When a drone's wing panel slides onto its round joiner tube, this piece stops it from turning about the tube: it is fixed in the panel and enters a slot in the body 108 mm ahead of the tube, where it carries 15 N up or down. The body's slot is 28.4 mm wide, 3.2 mm high and 28.5 mm deep from the joint face, with a mouth flared by 2 mm above and below; on the panel's side the piece passes through a rib's opening of 28.2 × 3.15 mm that starts 1.5 mm from the joint face. An M4 screw crosses the slot on its centreline, 15 mm inside the body, and locks the panel against sliding off. Users fit it by feel in the field, and the yearly need is 2,000.

A flat strip of 3 mm birch plywood, 28 mm wide, fills both openings with a little play and glues well into the panel. Board sold as 3 mm can be 0.2 mm or more over, too thick for the rib's 3.15 mm opening, so the sheets are measured first and only those of 2.9 to 3.1 mm are cut. Laser cutting gives the outline and the hole; a second operation bevels the tip.

With 15 N at the end of a 27 mm reach, the bending moment is 405 N mm. The section modulus is 28 × 3²/6 = 42 mm³, so the stress is about 10 MPa, low for birch plywood whose face grain runs along the strip. It must be cut that way: across the face grain, thin three-ply board can break at about this stress. The reach of 27 mm leaves 1.5 mm free at the slot's end, so the panel seats on its joint face. Another 50 mm lies inside the panel to spread the load along the glue.

For fitting by feel, the last 10 mm narrows from 28 to 22 mm, and both faces are bevelled at 30°, which leaves a 1 mm edge to find the flared mouth. The screw hole is 4.8 mm, so an M4 screw still enters when the panel stands slightly off.

CAD program (OpenSCAD, mm):

```openscad
// Tongue.

$fn = 96;

ROOT_X = 190;
PLY = 3;
TONGUE_W = 28;
TONGUE_IN = 27;
TONGUE_OUT = 50;
LOCK_X = 175;
TONGUE_BEVEL = 1;
LEAD_IN = 30;
eps = 0.01;

// What a bevel takes from the edge along y at (x, z). inward: the signs of the ways into the wood.
module lead_in(x, z, inward, height) {
    run = height / tan(LEAD_IN);
    over = 1 + eps;
    translate([x, 0, z])
        rotate([90, 0, 0])
            linear_extrude(height = 100, center = true)
                polygon([
                    [-inward[0] * run * eps, -inward[1] * height * eps],
                    [inward[0] * run * over, -inward[1] * height * eps],
                    [-inward[0] * run * eps, inward[1] * height * over]
                ]);
}

TONGUE_TIP = ROOT_X - TONGUE_IN - LOCK_X;

module tongue_blank() {
    tip = TONGUE_TIP;
    root = ROOT_X + TONGUE_OUT - LOCK_X;
    half = TONGUE_W / 2;
    linear_extrude(height = PLY)
        difference() {
            offset(r = 3) offset(delta = -3)
                polygon([
                    [tip, 3 - half], [tip + 10, -half], [root, -half],
                    [root, half], [tip + 10, half], [tip, half - 3]
                ]);
            circle(r = 2.4);
        }
}

// Glued into the wing's root; its tapered and bevelled end keys into the body, and the wing screw passes through it at x = 0.
module tongue() {
    difference() {
        tongue_blank();
        lead_in(TONGUE_TIP, 0, [1, 1], TONGUE_BEVEL);
        lead_in(TONGUE_TIP, PLY, [1, -1], TONGUE_BEVEL);
    }
}

tongue();
```
